Please design the back and sides of an upright power unit's housing. Datum: x from the body's lower end, y from the centreline, z forward from the rear face.

- The front tray is 52.2 wide over its flanges, with its face at z = 62. Its flanges have M3 threads on both sides at z = 52, x = 62, 396, 730, 1,064, 1,398 and 1,732.
- End plates, 62 × 55 and 1.2 thick, cover x = 0 to 1.2 and 1,792.8 to 1,794. Their side tabs, 52.2 across, have M3 threads at z = 31, x = 12 and 1,782.
- Screw heads are 5.2 in diameter and must lie flush.
- Two hanging pegs sit on the rear at y = 0, x = 434 and 1,367.45, each on an M4 screw. One may carry 180 N lengthwise, 5.5 off the face, or 85 N straight out.
- An M5 earth stud goes at x = 40, y = 10, flush outside.

Indoor use, -5 to 45 °C, 4,000 a year.

The part is a long U that must be stiff, conduct to earth and hold threads for the pegs. I fold it from 1.2 mm DC01 steel, punched on a turret and bent on a brake. At 4,000 a year that needs no special tool. It weighs about 174 × 1,791 × 1.2 mm³ × 7.85 g/cm³ = 2.9 kg.

Outside it is 55 × 62 to match the end plates, and 1,791 long, which is 0.3 short of the plate at each end. If it filled the whole gap of 1,791.6, it would not fit there once painted: about 0.07 of powder coat on each of the four meeting faces would make it 0.28 too long. As it is, 0.32 of play remains after painting. Inside it is 52.6 wide, which leaves 0.4 over the tray for powder coat on four faces. The inside bend radius is 2.

Sixteen side holes are countersunk 0.85 deep, from 5.2 to 3.5, so a straight land of 0.35 remains in the sheet.

The pegs get 5.4 holes for M4 clinch nuts pressed in from inside. An outward pull then draws the nut's shoulder against the sheet. The earth stud is clinched in a 5 mm hole, and the coat is masked there.

CAD program (FreeCAD, mm):

```python
"""Rear channel."""

import FreeCAD as App
import Part
from FreeCAD import Vector

LENGTH, WIDTH, DEPTH = 1794, 55, 62
SHEET = 1.2
BEND = 2
END_PLAY = 0.3  # to each end plate; the powder coat takes 0.14 of it
CLEAR_M3 = 3.5
SINK_D = 5.2
SIDE_SCREWS = [(LENGTH / 2 + 334 * (i - 2.5), -10) for i in range(6)]  # x, z from the front edge
TAB_HOLE = 12
END_SCREWS = [(x, -DEPTH / 2) for x in (TAB_HOLE, LENGTH - TAB_HOLE)]
PEGS = [434 + 21 * 44.45 * i for i in range(2)]
CLINCH_HOLE = 5.4
STUD_D = 5
CHANNEL_STUD = (40, 10)  # flush outside


def rounded_box(length, width, height, z, radius):
    """A box along x from height z, its two long bottom edges rounded."""
    box = Part.makeBox(length, width, height, Vector(0, -width / 2, z))
    edges = [
        e
        for e in box.Edges
        if e.CenterOfMass.z < z + 0.01 and abs(e.CenterOfMass.y) > width / 2 - 0.01
    ]
    return box.makeFillet(radius, edges)


def trough(length, width, height, wall, radius):
    """A folded U along x, its web on z = 0."""
    inside = rounded_box(length, width - 2 * wall, height - wall, wall, radius)
    return rounded_box(length, width, height, 0, radius + wall).cut(inside)


screws = SIDE_SCREWS + END_SCREWS

channel = trough(LENGTH - 2 * (SHEET + END_PLAY), WIDTH, DEPTH, SHEET, BEND)
channel.translate(Vector(SHEET + END_PLAY, 0, 0))

holes = []
for side in (-1, 1):
    inward = Vector(0, -side, 0)
    for x, z in screws:
        point = Vector(x, side * WIDTH / 2, DEPTH + z)
        holes.append(Part.makeCylinder(CLEAR_M3 / 2, SHEET, point, inward))
        holes.append(Part.makeCone(SINK_D / 2, 0, SINK_D / 2, point, inward))
for x in PEGS:
    holes.append(Part.makeCylinder(CLINCH_HOLE / 2, SHEET, Vector(x, 0, 0)))
holes.append(Part.makeCylinder(STUD_D / 2, SHEET, Vector(*CHANNEL_STUD, 0)))

result = channel.cut(holes).removeSplitter()
Part.show(result)
```
